- Spans the two rear legs of a spraying drone, carries the rear edge of the tank deck and ties the legs together.
- Datum: the drone's middle plane, the deck's underside, and the upright plane of the two leg lugs' front faces.
- Lugs: M5 threads 201.8 mm either side of the middle, 11 mm below the deck. The legs lean outward by 23° going down. Each lug belongs to a round clamp on the leg, 23 mm across, whose axis lies 21 mm outward of the thread, square to the leg. The clamp stands out 7.5 mm in front of the lug plane.
- Deck holes, 11 mm in front of the lug plane: M4 at 60 mm right, 66 and 176 mm left; M3 at 92 mm left.
- The M3 screw holds a hose tee with a 14 mm square foot, below the deck. An 8 mm hose runs from it along the bar.
- Load in a hard landing: 235 N down, over the middle 140 mm.
- Spray and fertiliser. 300 a year.

The bar needs a level face for the deck, an upright face for the lugs and shelter for a hose. Stock angle gives all three. At 300 a year, sawing and drilling it beats any special shape.

With 235 N over the middle 140 mm, the bending is 117.5 N × (201.8 − 35) mm = 19.6 N m. A 20 × 20 × 2 mm angle has a section modulus of about 200 mm³ at its lower edge, so 97 MPa if the bar bends straight down. An angle left free also bends sideways, which makes it 126 MPa at that edge. 6063-T6 yields at 170 MPa and carries that. The bar is anodised after drilling, against spray and fertiliser.

The flange points forward from the lug plane. The tee's foot then fits under it with 2 mm to spare beside the upright, and the hose lies in the angle.

Holes are 5.5 mm for the lugs, 4.5 for the deck and 3.4 for the tee. The ends are sawn at 23°, parallel to the legs, 7.5 mm beyond the lug bolts, and clear the round clamps by 21 − 11.5 − 7.5 = 2 mm. That makes the bar 411 mm long at the top and 428 at the bottom.

The model, in build123d:

```python
"""Rear bar."""

from functools import cache
from math import cos, radians, sin, tan
from build123d import *

ARM_Z = 430
SIDES = (-1, 1)
SHEET = 2
CLEAR = {3: 3.4, 4: 4.5, 5: 5.5}
HUB_GAP = 40
HUB_FLOOR = ARM_Z - HUB_GAP / 2
HUB_UNDER = HUB_FLOOR - SHEET
LEG_X = 65
SPLAY = 23
SKID_Y = 262
FOAM_D = 30
SKID_Z = FOAM_D / 2
LEG_TOP_Y = SKID_Y - (HUB_UNDER - SKID_Z) * tan(radians(SPLAY))
CLAMP_LUG_T = 8
CLAMP_LUG_HOLE = 21
LOWER_BOLT_Z = 103
BAR_SIDE, BAR_WALL, BAR_TOP, BAR_END = 20, 2, 114, 7.5
BAR_HEELS = {side: side * LEG_X - CLAMP_LUG_T / 2 for side in SIDES}  # front, rear: each lies on the front of its lugs, its flange forward
BAR_GAUGE = 11  # from the heel to the row of holes
DECK_BOLT_X = {side: heel - BAR_GAUGE for side, heel in BAR_HEELS.items()}
DECK_BOLTS = [(-1, -176), (-1, -66), (-1, 60), (1, 60), (1, -176), (1, -66)]  # bar (-1 front, 1 rear), y
FLOWMETER_AT = (-8, -92)
SPLITTER_AT = (DECK_BOLT_X[1], FLOWMETER_AT[1])


def facing(point, way):
    """A place at the point whose z looks the given way."""
    return Location(Plane(origin=point, z_dir=way))


def rod(start, way, d, length, mode=Mode.ADD):
    with Locations(facing(start, way)):
        Cylinder(d / 2, length, align=(Align.CENTER, Align.CENTER, Align.MIN), mode=mode)


def drill(start, way, d, depth):
    rod(start, way, d, depth, Mode.SUBTRACT)


def block(xs, ys, zs, mode=Mode.ADD):
    with Locations((xs[0], ys[0], zs[0])):
        Box(xs[1] - xs[0], ys[1] - ys[0], zs[1] - zs[0], align=Align.MIN, mode=mode)


X = Vector(1, 0, 0)
Z = Vector(0, 0, 1)


def clamp_station(bolt_z):
    """How far down the leg a clamp sits whose lug hole is at this height."""
    return (HUB_UNDER - bolt_z - CLAMP_LUG_HOLE * sin(radians(SPLAY))) / cos(radians(SPLAY))


def clamp_bolt_y(bolt_z):
    return LEG_TOP_Y + clamp_station(bolt_z) * sin(radians(SPLAY)) - CLAMP_LUG_HOLE * cos(radians(SPLAY))


BAR_BOLT_Y = clamp_bolt_y(LOWER_BOLT_Z)
BAR_HALF = BAR_BOLT_Y + BAR_END / cos(radians(SPLAY)) - (BAR_TOP - LOWER_BOLT_Z) * tan(radians(SPLAY))  # at its top face
BAR_HOLES = {side: [(-y, CLEAR[4]) for bar, y in DECK_BOLTS if bar == side] for side in SIDES}
BAR_HOLES[1].append((-SPLITTER_AT[1], CLEAR[3]))


def cross_bar(holes):
    """An angle along y, with its heel on the y axis and its ends parallel to the legs.

    Here x points forward and y left, half a turn from the drone's axes, in which the constants above are given.
    """
    with BuildPart() as bar:
        with BuildSketch(Plane.YZ):
            foot = BAR_HALF + BAR_SIDE * tan(radians(SPLAY))
            Polygon((-foot, -BAR_SIDE), (foot, -BAR_SIDE), (BAR_HALF, 0), (-BAR_HALF, 0), align=None)
        extrude(amount=BAR_SIDE)
        block((BAR_WALL, BAR_SIDE), (-foot, foot), (-BAR_SIDE, -BAR_WALL), Mode.SUBTRACT)
        for side in SIDES:
            drill((0, side * BAR_BOLT_Y, LOWER_BOLT_Z - BAR_TOP), X, CLEAR[5], BAR_WALL)
        for y, d in holes:
            drill((BAR_GAUGE, y, 0), -Z, d, BAR_WALL)
    return bar.part


@cache
def make_rear_bar():
    return cross_bar(BAR_HOLES[1])


result = make_rear_bar()
```
